- Covers the 230 V electrics in the top of a benchtop incubator. It must need a tool to come off, and spills on it must run off outside.
- Datum: the cabinet's top face, its centreline, and the back of the front frame.
- Sides: two panels, 585 mm apart outside, end 19 mm below the top in flat flanges 25 mm wide. Their outer edges are rounded to 2 mm.
- Front: the frame ends 5.5 mm below the top. The header in front of it is level with the top, and its back is 1.5 mm ahead of the datum. Foam tape, 4 mm high and 2 mm thick, is stuck to the header's back just above the frame's edge. Two screw heads, 6.6 mm across, stand 2.9 mm out of the frame's back at 250 mm either side of centre, 10 mm below the top.
- Rear: the rear panel's outer face is 391.5 mm behind the datum, and its edge is 3 mm below the top. Its upper corners are cut away from 278.5 mm either side of centre outward, down to 20 mm below the top. It has two holes for 3.5 mm tapping screws, 200 mm either side of centre and 10 mm below the top.
- It is wiped with water or 70% ethanol.
- Yearly need: 3,000.

The lid has to shed spills and stay shut without a screw in its top face. It is 1 mm stainless 304, cut and folded, because 3,000 a year is too few for a press die.

All four skirts are 19 mm deep. The rear one hangs outside the rear panel and laps it by 16 mm, so water drips off behind the cabinet and not into it. The front one hangs inside the frame and squeezes the foam tape from 2 mm to 1.5 mm, which keeps spills out of the gap behind the header.

Folding alone leaves the four corners open: each has a 2 mm square notch in the top and a slit of 0.3 mm between the skirts, where spills can run in to the electrics. They are therefore TIG-welded shut over their full height and dressed flush, to the same 2 mm outside radius as the folds.

A bare skirt edge, 1 mm wide, would stand on the rounded corner of the side panel. Both side skirts therefore end in a 12 mm lip turned inward, which lies on the panel's flat flange.

The front skirt has two 7.5 mm holes that slip over the screw heads on the frame, with 0.45 mm all round. The lid is set down a little too far back and pushed forward. Two screws through 4 mm holes in the rear skirt then keep it from sliding back, so it needs a screwdriver to open.

CAD program (OpenSCAD, mm):

```openscad
/* Lid, where it sits in the cabinet: z = 0 is the bench and the top face is z = 704;
   x = 0 is the centreline; the back of the front frame is y = 41.5, and y runs to the rear. */

$fn = 96;

WIDTH = 585;
HEIGHT = 704;
DEPTH = 434;
SKIN = 1;
PLATE = 1.5;
FRONT = 40;
SEAM = 685;
BEHIND = FRONT + PLATE;
CLEAR = 4;
BOTH = [-1, 1];

LID_SCREWS = [for (s = BOTH) [s * 200, DEPTH, 694]];
HEADER_SCREWS = [for (s = BOTH) [s * 250, BEHIND, 694]];

function arc(centre, r, from, to, steps = $fn / 4) =
    [for (i = [0:steps])
        let (a = from + (to - from) * i / steps)
        centre + r * [cos(a), sin(a)]];

// Holes along y.
module holes(places, d, reach = 8) {
    for (p = places)
        translate(p)
            rotate([90, 0, 0])
                cylinder(d = d, h = 2 * reach, center = true);
}

// The cut through a folded edge: bends start at x = start, with an inside radius of t.
module section(start, depth, lip, t) {
    low = [start, 2 * t];
    high = [start, depth - 2 * t];
    wall = start + t;
    tip = start + 2 * t - lip;
    polygon(concat(
        [[start - t, 0]],
        arc(low, 2 * t, -90, 0),
        lip > 0
            ? concat(
                arc(high, 2 * t, 0, 90),
                [[tip, depth], [tip, depth - t]],
                arc(high, t, 90, 0))
            : [[wall + t, depth], [wall, depth]],
        arc(low, t, 0, -90),
        [[start - t, t]]
    ));
}

// A folded tray, w x h outside, its outer face on z = 0. An edge is [depth, lip].
module pan(w, h, t, right, high, left, low) {
    edges = [right, high, left, low];
    reach = [for (size = [w, h, w, h]) size / 2 - 2 * t];

    translate([-reach[2], -reach[3], 0])
        cube([reach[0] + reach[2], reach[1] + reach[3], t]);

    for (k = [0:3]) {
        depth = edges[k][0];
        lip = edges[k][1];
        span = 2 * reach[(k + 1) % 4];

        rotate([0, 0, 90 * k]) {
            rotate([90, 0, 0])
                linear_extrude(height = span, center = true)
                    section(reach[k], depth, lip, t);

            // the corner, welded shut over its full height and dressed to the bends' radius
            translate([reach[k], span / 2, 0])
                rotate_extrude(angle = 90)
                    intersection() {
                        section(0, depth, 0, t);
                        square([2 * t, depth]);
                    }
        }
    }
}

module lid() {
    side = [HEIGHT - SEAM, 12];
    skirt = [HEIGHT - SEAM, 0];

    difference() {
        translate([0, (BEHIND + DEPTH) / 2, HEIGHT])
            rotate([180, 0, 0])
                pan(WIDTH, DEPTH - BEHIND, SKIN, side, skirt, side, skirt);
        holes(LID_SCREWS, CLEAR);
        holes(HEADER_SCREWS, 7.5); // the front skirt hooks over these heads
    }
}

lid();
```
